This arm joins a scrubbing robot's brush deck to the squeegee that trails behind it. It tows the squeegee and lifts it.

Datum: the midpoint of the deck's two M6 screws, on the deck's underside; distances run to the rear.

- Deck screws: M6 at 15 mm each side; M5 at 17 mm back, 34 mm each side.
- Two side plates bolt to outer faces 110 mm apart, with M5 screws at 206 and 230 mm, 12.5 mm below the datum.
- The squeegee's pin lies at 258 mm. It pulls down with 62 N when raised, and back with about 45 N at work.
- Brush discs of 98 mm radius turn 70 mm ahead, 102 mm each side; their tops lie 24 mm below the datum.
- A beam crosses at 112 mm. At worst it comes down to 2 mm above the datum.
- A spring stands from 246 mm on.
- Wet with detergent; hands reach it.
- 300 a year.

The beam leaves no height above the deck's underside, so stiffness has to come from below, and there the brushes allow 24 mm. A channel open downward, 110 mm wide and 20 mm deep, fits with 4 mm to spare over the discs.

The worst section is at the M5 screws: 62 N × 241 mm = 14,900 N mm. The channel in 2 mm sheet has about 446 mm³ there, so it sees 33 MPa. A flat 2 mm strip with the same holes would have about 66 mm³ and reach some 226 MPa, about the yield of stainless 304.

The flanges are also the faces for the side plates, so no brackets are needed. They start 8 mm behind the web's front end. The arm stops 242 mm back, ahead of the spring.

It is laser-cut and folded twice. Stainless needs no coating against detergent, and tumbling breaks the edges that hands meet.

The part in FreeCAD (millimetres):

```python
"""Drawbar. Its y runs to the rear and its z up; the brief's datum lies at x = 0, y = -50, z = 2."""

import math

import FreeCAD as App
import Part
from FreeCAD import Vector

SIDES = (1, -1)  # left, right
CLEAR = {3: 3.4, 4: 4.5, 5: 5.5, 6: 6.6}  # ISO 273 medium
WHEEL_D = 160
AXLE_FLAT = 7
AXLE_Z = WHEEL_D / 2
CLAMP_T = 15
CLAMP_GAP = 1
CLAMP_SCREW_Y = 15
BLOCK_LOW = AXLE_Z - AXLE_FLAT + CLAMP_GAP
LIFT_Y = -50
HEAD_T = 3
HEAD_TOP = BLOCK_LOW - CLAMP_T
HEAD_Z = HEAD_TOP - HEAD_T
DRAWBAR_T, DRAWBAR_W, DRAWBAR_H, DRAWBAR_FRONT, DRAWBAR_REAR = 2, 110, 20, -68, 192
DRAWBAR_SCREW = (34, -33)
CHEEK_SCREWS = (156, 180)
CHEEK_SCREW_Z = 43.5


def both(points):
    """Each point and its twin on the right side."""
    return [(s * p[0], *p[1:]) for p in points for s in SIDES]


def bores(d, places, depth=16):
    """Holes square through a wall, at places that face out of it."""
    return [Part.makeCylinder(d / 2, depth, point - way * (depth / 2), way) for point, way in places]


def flange(s, front, rear, outer, low, thick):
    """A flange down one side of a sheet that lies on z = 0. It is bent at one thickness."""
    x, z = outer - 2 * thick, -thick  # centre of the bend

    def at(px, pz):
        return Vector(s * px, front, pz)

    def bend(r):
        m = r * math.sqrt(0.5)
        return Part.Arc(at(x, z + r), at(x + m, z + m), at(x + r, z)).toShape()

    inner = outer - thick
    section = Part.Wire([
        bend(2 * thick),
        Part.makeLine(at(outer, z), at(outer, low)),
        Part.makeLine(at(outer, low), at(inner, low)),
        Part.makeLine(at(inner, low), at(inner, z)),
        bend(thick),
        Part.makeLine(at(x, 0), at(x, thick)),
    ])
    return Part.Face(section).extrude(Vector(0, rear - front, 0))


YOKE_SCREWS = both([(CLAMP_SCREW_Y, LIFT_Y)])
DRAWBAR_Z = HEAD_Z - DRAWBAR_T
CHEEK_HOLES = [
    (Vector(s * DRAWBAR_W / 2, y, CHEEK_SCREW_Z - DRAWBAR_Z), Vector(s, 0, 0))
    for s in SIDES for y in CHEEK_SCREWS
]

x = DRAWBAR_W / 2 - 2 * DRAWBAR_T
web = Part.makeBox(2 * x, DRAWBAR_REAR - DRAWBAR_FRONT, DRAWBAR_T, Vector(-x, DRAWBAR_FRONT, 0))
corners = [
    e for e in web.Edges
    if abs(e.CenterOfMass.y - DRAWBAR_FRONT) < 1e-6 and abs(e.BoundBox.ZLength - DRAWBAR_T) < 1e-3
]
web = web.makeFillet(5, corners)

flanges = [
    flange(s, DRAWBAR_FRONT + 8, DRAWBAR_REAR, DRAWBAR_W / 2, DRAWBAR_T - DRAWBAR_H, DRAWBAR_T)
    for s in SIDES
]
bar = web.multiFuse(flanges).removeSplitter()

up = Vector(0, 0, 1)
cuts = bores(CLEAR[6], [(Vector(*p, 0), up) for p in YOKE_SCREWS])
cuts += bores(CLEAR[5], [(Vector(*p, 0), up) for p in both([DRAWBAR_SCREW])])
cuts += bores(CLEAR[5], CHEEK_HOLES, 3 * DRAWBAR_T)

result = bar.cut(cuts)
Part.show(result)
```
